A welding wire feeder of 7 kg rides on a steel shelf on a robot's arm, and its case is live at welding voltage, so it must not touch the shelf. It stands on four of these, each around an M8 screw that comes up from below and has an insulating washer under its head. With the shelf's underside as datum, the shelf is 6.35 mm thick with 12.4 mm holes, and the feeder's underside must lie at 22 mm, to line its outlet up with the torch cable. The arm swings fast, and there is dust and some spatter about. Four per robot make 1,200 a year.

The part has to insulate in two places: between feeder and shelf, and between the live screw and the edge of the hole. One stepped bush does both.

Its lower end is 12 mm across and 5.8 mm long, so it ends 0.55 mm inside the shelf's hole. At the shelf's full 6.35 mm it would stand out below wherever the plate is rolled a little thin, and the washer would press on it and leave the shelf loose. At 5.8 mm the washer still clamps a shelf that is 0.5 mm thin, and it covers the bit of hole that is left open. The upper part is 30 mm across and 15.65 mm high. It brings the feeder to the required 22 mm, and is wide enough to stand steady when the arm swings. The 8.5 mm bore keeps the M8 screw centred, with about 1.7 mm of plastic between it and the steel.

Acetal insulates, takes up hardly any water and turns cleanly. At 1,200 a year, turning from bar needs no mould, and holds the height that sets the outlet's line.

The part in OpenSCAD (millimetres):

```openscad
// Feeder bush.

$fn = 96;

LEAD_IN = 0.5;
CLEAR_8 = 9;  // clearance hole for M8
T6 = 6.35;

SHELF_Z = 68;
FEEDER_Z = 90;
BUSH_START = T6 - 5.8;  // above the shelf's underside, so that the washer clamps the shelf even where its plate is rolled thin
BUSH_END = FEEDER_Z - SHELF_Z;

neck_r = 12 / 2;
head_r = 30 / 2;
bore_r = (CLEAR_8 - 0.5) / 2;

// a turned piece, with a lead-in chamfer at each free corner
rotate_extrude()
    polygon([
        // outside
        [neck_r - LEAD_IN, BUSH_START],
        [neck_r, BUSH_START + LEAD_IN],
        [neck_r, T6],
        [head_r - LEAD_IN, T6],
        [head_r, T6 + LEAD_IN],
        [head_r, BUSH_END - LEAD_IN],
        [head_r - LEAD_IN, BUSH_END],
        // inside
        [bore_r + LEAD_IN, BUSH_END],
        [bore_r, BUSH_END - LEAD_IN],
        [bore_r, BUSH_START + LEAD_IN],
        [bore_r + LEAD_IN, BUSH_START]
    ]);
```
